Standing on each suspension arm of an outdoor rover, this post carries the ball joint of a levelling link. Its foot, the datum, is gripped over the first 8 mm by a clamp with a 12.7 mm bore. The ball sits 86.95 mm up on the post's axis, held by a pair of side bars that lie 12.7 mm apart on the post's left and right and are fixed to it by #6 cross screws 19.56 and 39.12 mm below the ball. The rod end's eye reaches 5.5 mm below the ball's centre and must swing freely; the link pulls 110 N fore and aft with 40 N sideways, and 40 posts are needed a year.

A round clamp and side bars 12.7 mm apart both suit a tube, which is also stiff in every direction. I use 6061-T6 pipe, 9.5 mm inside, sawn to length and ground to 12.68 mm so that it slides into the bore and still grips.

Bending is worst where the tube leaves the clamp, 79 mm below the ball. The two pulls combine to 117 N, so the moment is 9.2 N m. On a section modulus of 137 mm³ that is 67 MPa, about a quarter of yield.

The length is 76.2 mm. That leaves 5 mm below the rod end's eye and nearly 9 mm of tube above the centre of the upper hole. The two 3.7 mm holes, 47.8 and 67.4 mm from the foot, are drilled in a jig. They run left to right, so for the main fore-and-aft pull they lie on the neutral axis and cost little strength. The outer edges of the ends are chamfered 0.3 mm to enter the clamp.

The model, in build123d:

```python
"""Upright."""

from build123d import *

CELL = 38.1
HALF = CELL / 2
SMALL_HOLE = 3.7  # passes a #6 screw
CIRCLE_R = 9.78
EDGE = 0.3
TUBE_BORE = 12.7
TUBE_D, TUBE_ID = TUBE_BORE - 0.02, 9.5
SHORT_TUBE_L = 76.2
PAD_FLOOR = 4
UPRIGHT_Z = HALF + PAD_FLOOR
UPRIGHT_BALL = 110
BEAM_SCREWS = (2 * CIRCLE_R, 4 * CIRCLE_R)  # from the ball
X = Vector(1, 0, 0)
Z = Vector(0, 0, 1)


def drill(spots, d, depth, way=-Z):
    """Holes in the part being built, from each spot along a way."""
    for spot in spots:
        add(Solid.make_cylinder(d / 2, depth, Plane(Vector(spot), z_dir=way)), mode=Mode.SUBTRACT)


def turned(profile):
    """A piece turned about Z from its half section (r, z)."""
    with BuildPart() as piece:
        with BuildSketch(Plane.XZ) as section:
            Polygon(*profile, align=None)
        revolve(section.sketch, Axis.Z)
    return piece.part


def ring(outer, bore, length, edge=EDGE):
    r, b = outer / 2, bore / 2
    if not edge:
        return turned([(b, 0), (r, 0), (r, length), (b, length)])
    return turned([(b + edge, 0), (r - edge, 0), (r, edge), (r, length - edge), (r - edge, length), (b + edge, length), (b, length - edge), (b, edge)])


UPRIGHT_HOLES = [UPRIGHT_BALL - UPRIGHT_Z - d for d in BEAM_SCREWS]
length = SHORT_TUBE_L
holes = UPRIGHT_HOLES

with BuildPart() as piece:
    add(ring(TUBE_D, TUBE_ID, length, 0))
    chamfer(piece.edges().filter_by(GeomType.CIRCLE).group_by(SortBy.RADIUS)[-1], EDGE)
    drill([(-TUBE_D, 0, z) for z in holes], SMALL_HOLE, 2 * TUBE_D, X)

result = piece.part
```
